A thin needle beside a robot arm has to be guided near its point, and used pipette tips pulled off it. This bracket holds the guide. Take x and y from the column's middle, z from the arm's underside. The needle's axis is x 36, y -1. The guide screws in from below with an M5 thread and an 8 mm head 1.5 high, and its lower face belongs at z 25.

The bracket hangs from a slider inside the arm, which has a groove 6.84 wide at x 14.5 with its floor at z 4.4, and M2.5 threads at y -3.5 and 2. The way out is a slot 8 wide in the arm's floor. The arm's cover ends at x 26, and tips in a rack below reach up to z -9. Assembly must be able to line the guide up along y. A stalled drive can push the guide up with 38 N. Yearly need: 100.

The shape has to go down through the slot, under the arm and up again outside it. That is one constant profile, so it is milled from a 12 mm thick piece of 6061 in a single outline.

The root is 6.8 wide, a sliding fit in the groove and 0.6 clear in the slot, except at the slot's lower edge, where the radius at the root's foot comes within 0.36. Its screw holes are 2.9 for M2.5, so the bracket can be slid about 0.2 either way until the needle runs free; the groove keeps it square meanwhile.

The floor piece is 3 thick and lies 0.8 under the arm, which leaves 5.2 over the tips, and 2.7 under the heads of its two screws. It is the weak section: 38 N at 18 mm makes 690 N mm, or 38 MPa, far below what 6061-T6 bears. Its two inner corners have 1.5 radii. The upright is 3.5 thick and 1.5 clear of the cover.

At the needle the arm is 7 deep, for a long M5 thread, with a counterbore that lets the guide's head sit flush at z 25. The corner under this arm, where it leaves the upright, has a 1.5 radius too, as a cutter that follows the outline can't make it sharp. The radius reaches 0.5 in under the guide's head, so the counterbore is cut after it, from 1.5 below the arm, and takes off what would stand in the head's way.

The part in CadQuery (millimetres):

```python
"""Guide foot. Hangs from a groove in the slider through the arm's floor, and reaches round to the needle; it is slid along the groove until that runs free."""

import cadquery as cq

SIDES = (-1, 1)
CLEAR = {2: 2.4, 2.5: 2.9, 3: 3.4, 4: 4.5}
ARM_W = 52
GUIDE_X = 14.5
SLIDER_Z = (3.6, 28.4)
FOOT_SCREW_Y, FOOT_RISER_W, FOOT_KEY = (-3.5, 2), 6.8, 0.8
PROBE_X, PROBE_Y, FOOT_W = 36, -1, 12
FOOT_Z = (-3.8, 25, 32)
GUIDE_HEAD = (8, 1.5)


def holes(places, d, z, depth):
    """Round cutters that stand on height z and reach up by depth."""
    return cq.Workplane("XY", origin=(0, 0, z)).pushPoints(places).circle(d / 2).extrude(depth)


(bottom, under, top), side = FOOT_Z, ARM_W / 2 + 1.5
riser, tip, seat = [GUIDE_X + s * FOOT_RISER_W / 2 for s in SIDES], PROBE_X + FOOT_W / 2, SLIDER_Z[0] + FOOT_KEY

foot = (
    cq.Workplane("XZ", origin=(0, PROBE_Y + FOOT_W / 2, 0))
    .polyline([(riser[0], bottom), (side + 3.5, bottom), (side + 3.5, under), (tip, under), (tip, top), (side, top), (side, bottom + 3),
               (riser[1], bottom + 3), (riser[1], seat), (riser[0], seat)])
    .close()
    .extrude(FOOT_W)
    .edges("|Y")
    .filter(lambda e: abs(e.Center().z - bottom - 3) < 0.1 or abs(e.Center().z - under) < 0.1 and e.Center().x < PROBE_X)
    .fillet(1.5)
)
foot = (
    foot
    .cut(holes([(GUIDE_X, y) for y in FOOT_SCREW_Y], CLEAR[2.5], bottom, seat - bottom))
    .cut(holes([(PROBE_X, PROBE_Y)], 5, under, top - under))
    .cut(holes([(PROBE_X, PROBE_Y)], GUIDE_HEAD[0] + 0.4, under - 1.5, GUIDE_HEAD[1] + 1.5))  # clears the corner's radius from the head's way
)

result = foot
```
